- Sits between a truck's deck and the slewing bearing that carries its steered drive unit, and keeps the motor, above, in line with the gearbox, below.
- Datum: the steering axis and the deck's underside.
- The deck has a 90 mm bore right through its 76 mm. The motor's spigot uses the top 5 mm of it.
- The bearing's fixed inner ring has a 115 mm bore, and its top lies 5 mm below the deck.
- The turning outer ring starts at 178 mm diameter, at the same height, and must touch nothing.
- Twelve M8 screws pass from the deck into the inner ring on a 139 mm circle, the first 15° from the truck's axis.
- A 25 mm motor shaft runs through the middle.
- Load: about 18 kN upward, plus shocks.
- 200 a year.

The motor shaft plugs straight into the gearbox, so the deck's bore and the bearing must share one axis. A turned ring with a spigot on each side does that: 89.95 mm up into the deck, 114.97 mm down into the bearing, each 8 mm long with a small lead.

Between them is a 5 mm collar that sets the gap. It ends at 164 mm diameter, which leaves 7 mm all round to the turning ring. The twelve screws clamp straight through it in 9 mm holes, so the spigots locate and the screws hold. Spread over the collar's contact with the inner ring, 18 kN is under 2 MPa.

It is turned from hollow C45 bar, since the 70 mm bore only has to clear the shaft. That saves drilling out the middle, though over half of the blank still goes to chips, mostly around the spigots. Machining the spigots on the deck itself would mean turning a plate the width of the truck.

The part in CadQuery (millimetres):

```python
"""Slewing seat. Centres the slewing bearing under the deck and keeps its outer ring clear.

z runs up the steering axis from the bearing's top face; the deck's underside lies at z = 5.
"""

import cadquery as cq

DECK_Z = 453
GEARBOX_Z = 395
RING_H = 28
RING_RECESS = 3
SLEW_BORE = 115
SLEW_H = 28
SLEW_IN_PCD = 139
SLEW_BOLTS = 12
SLEW_Z = GEARBOX_Z + RING_H - RING_RECESS
MOTOR_PILOT = 90
PASS = {3: 3.4, 4: 4.5, 5: 5.5, 6: 6.6, 8: 9, 10: 11, 12: 13.5, 16: 17.5}


def turned(*profile):
    """Revolves corners (diameter, z) about z."""
    section = cq.Workplane("XZ").polyline([(d / 2, z) for d, z in profile]).close()
    return section.revolve(360, (0, 0), (0, 1))


top = DECK_Z - SLEW_Z - SLEW_H

slew_holes = (
    cq.Workplane("XY")
    .polarArray(SLEW_IN_PCD / 2, 180 / SLEW_BOLTS, 360, SLEW_BOLTS)
    .circle(PASS[8] / 2)
    .extrude(top)
)

result = turned(
    (70, -8), (SLEW_BORE - 1, -8), (SLEW_BORE - 0.03, -7.5), (SLEW_BORE - 0.03, 0), (164, 0), (164, top),
    (MOTOR_PILOT - 0.05, top), (MOTOR_PILOT - 0.05, top + 7.5), (MOTOR_PILOT - 1, top + 8), (70, top + 8),
).cut(slew_holes)
```
